Design the end block that holds and tensions a belt slide's free pulley; 500 a year. It closes a body 85 mm wide and 82 mm high, and all places count from the body's end face, underside and middle plane. The pulley's axis is 43 mm high and 48 mm from the face, and must shift 5 mm either way. It is 68 mm across its edge rings and 34 mm wide. Its fixed pin is 79 mm long, with ends domed to a 7 mm radius and 16 mm lands with flats 14 mm apart, top and bottom, and has M6 cross threads at ±33.5 mm by which it is pulled outward against 2.5 kN of belt load. The body has M5 threads at ±35/75 and ±30/12, and 4 mm dowels at ±31/20.5. Two M4 buffers stand on the face at ±26.5/60; two M3 screws clamp a strip on top, 8 mm out at ±17. Square nuts must pass into the body's T-slots at this end: M5 nuts 18 mm up each side and at ±22.5 mm underneath, M3 nuts 54 and 63.5 mm up each side. The setting must not work loose under reversing loads.

The pin has to slide yet stay square, so the block gets a slot right across its pocket, 14.15 mm high and 80 mm wide. The pin's flats run in it with 0.15 mm play. The slot is 61 mm deep, enough for the outer end of the travel.

Two M6 screws from the end face pull the pin, up to 1.25 kN each. They run through the solid side walls beside the pocket, and their heads sit 13 mm deep. An M3 set screw from each side locks them. Because each side is set alone, the pair also tracks the belt.

The pocket is 44 × 72 × 90 mm and leaves 3 mm beyond the edge rings at full travel. The whole is milled from a sawn 6061-T6 block 120 mm long, which leaves a 30 mm end wall. The M5 body screws are counterbored to a 42 mm grip. Two further M4 threads sit in the end face.

The part in build123d (millimetres):

```python
"""Idler block."""

from math import radians, tan
from build123d import *

BODY_W, BODY_H = 85, 82
SIDE_Y = BODY_W / 2
DRIVE_L, PROFILE_L, IDLER_L = 100, 410, 120
IDLER_FACE_X = DRIVE_L + PROFILE_L
AXIS_Z, DRIVE_X = 43, 46
PITCH = {3: 0.5, 4: 0.7, 5: 0.8, 6: 1, 10: 1.5}
CLEAR = {3: 3.4, 4: 4.5, 5: 5.5, 6: 6.6}
CBORE = {3: 6, 4: 7.5, 5: 9.5, 6: 11}
POINT = tan(radians(59))
DOWEL_DEPTH = 6.5
DOWEL_PILOT = 3.9
DOWEL_EASY = 4.03
DOWEL_SLOT = 5
BELT_PITCH = 8
MAIN_CENTRES = 64 * BELT_PITCH
IDLER_X = DRIVE_X + MAIN_CENTRES
BIG_SLOT = (5.5, 2.5, 10, 6.5)  # T-slot for M5 square nuts: opening, lip, width, depth
SMALL_SLOT = (3.4, 1.7, 6.5, 4.2)  # T-slot for M3 square nuts
BIG_SLOT_Z, SMALL_SLOT_ZS = 18, (54, 63.5)
FOOT_SLOT_Y = 22.5
TIES = [(s * y, z) for y, z in ((35, 75), (30, 12)) for s in (-1, 1)]  # screws that hold the block to the body
TIE_CBORE = 10
TIE_GRIP = 42
END_DOWELS = [(s * 31, 20.5) for s in (-1, 1)]
REBATE_W, REBATE_H, ENTRY_L = 4, 1, 11
POCKET_W, POCKET_H, POCKET_DEEP, POCKET_R = 44, 72, 90, 8.5
BUFFER_TAP = 9.5
BUFFER_Y = 26.5
BUFFER_Z = 60
TENSION_Y, LOCK_X = 33.5, 10
TENSION_SEAT = 13
TENSION_TRAVEL = 5
SPARE_HOLES, SPARE_TAP = [(37, AXIS_Z + s * 15) for s in (-1, 1)], 8
PIN_END_D = 14
PIN_PLAY = 0.15
PIN_SLOT_Y = 40
PIN_LAND_D = 16
PIN_SLOT_DEEP = IDLER_X - IDLER_FACE_X + PIN_LAND_D / 2 + TENSION_TRAVEL
CLAMP_X = 8
CLAMP_Y = 17
UP = (0, 0, 1)
RIGHT = (1, 0, 0)
LEFT = (-1, 0, 0)
FAR = (0, 1, 0)
HANGS = (Align.CENTER, Align.CENTER, Align.MAX)
CUT = Mode.SUBTRACT
BOTH = (-1, 1)


def facing(way, points):
    """Places on a face that looks along way."""
    return Locations(*[Location(Plane(p, z_dir=way)) for p in points])


def across(y):
    """A sketch plane with x along X and y along Z; it extrudes toward the viewer."""
    return Plane.XZ.offset(-y)


def bore(d, depth):
    Cylinder(d / 2, depth, align=HANGS, mode=CUT)


def drill(d, depth):
    bore(d, depth)
    with Locations((0, 0, -depth)):
        Cone(0, d / 2, d / 2 / POINT, align=HANGS, mode=CUT)


def tap_drill_depth(m, depth):
    return depth + 2.5 * PITCH[m]


def tap(m, depth):
    drill(m - PITCH[m], tap_drill_depth(m, depth))
    bore(m, depth)


def dowel_hole(d):
    drill(DOWEL_PILOT, DOWEL_DEPTH + 1)
    bore(d, DOWEL_DEPTH)


def dowel_seats(way, first, second):
    """A round seat for one dowel, and a slot for the other, along the axis on which they lie farthest apart."""
    with facing(way, [first]):
        dowel_hole(DOWEL_EASY)
    with BuildSketch(Plane(second, x_dir=FAR if way[0] else RIGHT, z_dir=way)) as slot:
        SlotOverall(DOWEL_SLOT, DOWEL_EASY)
    extrude(slot.sketch, -DOWEL_DEPTH, mode=CUT)


NUT_ENTRIES = [(BIG_SLOT_Z, *BIG_SLOT[2:]), *((z, *SMALL_SLOT[2:]) for z in SMALL_SLOT_ZS)]


def end_block(length):
    """The block's outline, pocket, nut entries and fixings. The face at x = 0 meets the body."""
    Box(length, BODY_W, BODY_H, align=(Align.MIN, Align.CENTER, Align.MIN))
    with Locations(*[(length / 2, s * SIDE_Y, BODY_H) for s in BOTH]):
        Box(length, 2 * REBATE_W, 2 * REBATE_H, mode=CUT)
    with BuildSketch(Plane.YZ) as pocket:
        with Locations((0, AXIS_Z)):
            RectangleRounded(POCKET_W, POCKET_H, POCKET_R)
    extrude(pocket.sketch, POCKET_DEEP, mode=CUT)
    for z, width, depth in NUT_ENTRIES:
        for s in BOTH:
            with BuildSketch(across(s * SIDE_Y)) as entry:
                with Locations((0, z)):
                    SlotOverall(2 * ENTRY_L, width)
            extrude(entry.sketch, depth, both=True, mode=CUT)
    with BuildSketch() as entries:  # for the nuts that hold the slide down
        with Locations(*[(0, s * FOOT_SLOT_Y) for s in BOTH]):
            SlotOverall(2 * ENTRY_L, BIG_SLOT[2])
    extrude(entries.sketch, BIG_SLOT[3], mode=CUT)
    with facing(RIGHT, [(length, y, z) for y, z in TIES]):
        bore(CLEAR[5], length)
        bore(TIE_CBORE, length - TIE_GRIP)
    dowel_seats(LEFT, *[(0, y, z) for y, z in END_DOWELS])
    with facing(LEFT, [(0, s * BUFFER_Y, BUFFER_Z) for s in BOTH]):
        tap(4, BUFFER_TAP)
    with facing(UP, [(CLAMP_X, s * CLAMP_Y, BODY_H) for s in BOTH]):
        bore(3, POCKET_R)


with BuildPart() as block:
    end_block(IDLER_L)
    with BuildSketch(Plane.YZ) as slot:
        with Locations((0, AXIS_Z)):
            SlotOverall(2 * PIN_SLOT_Y, PIN_END_D + PIN_PLAY)
    extrude(slot.sketch, PIN_SLOT_DEEP, mode=CUT)
    with facing(RIGHT, [(IDLER_L, s * TENSION_Y, AXIS_Z) for s in BOTH]):
        bore(CLEAR[6], IDLER_L - PIN_SLOT_DEEP)
        bore(CBORE[6], TENSION_SEAT)
    for s in BOTH:
        with facing((0, s, 0), [(IDLER_L - LOCK_X, s * SIDE_Y, AXIS_Z)]):
            bore(3, SIDE_Y - TENSION_Y)
    with facing(RIGHT, [(IDLER_L, y, z) for y, z in SPARE_HOLES]):
        tap(4, SPARE_TAP)

result = block.part
```
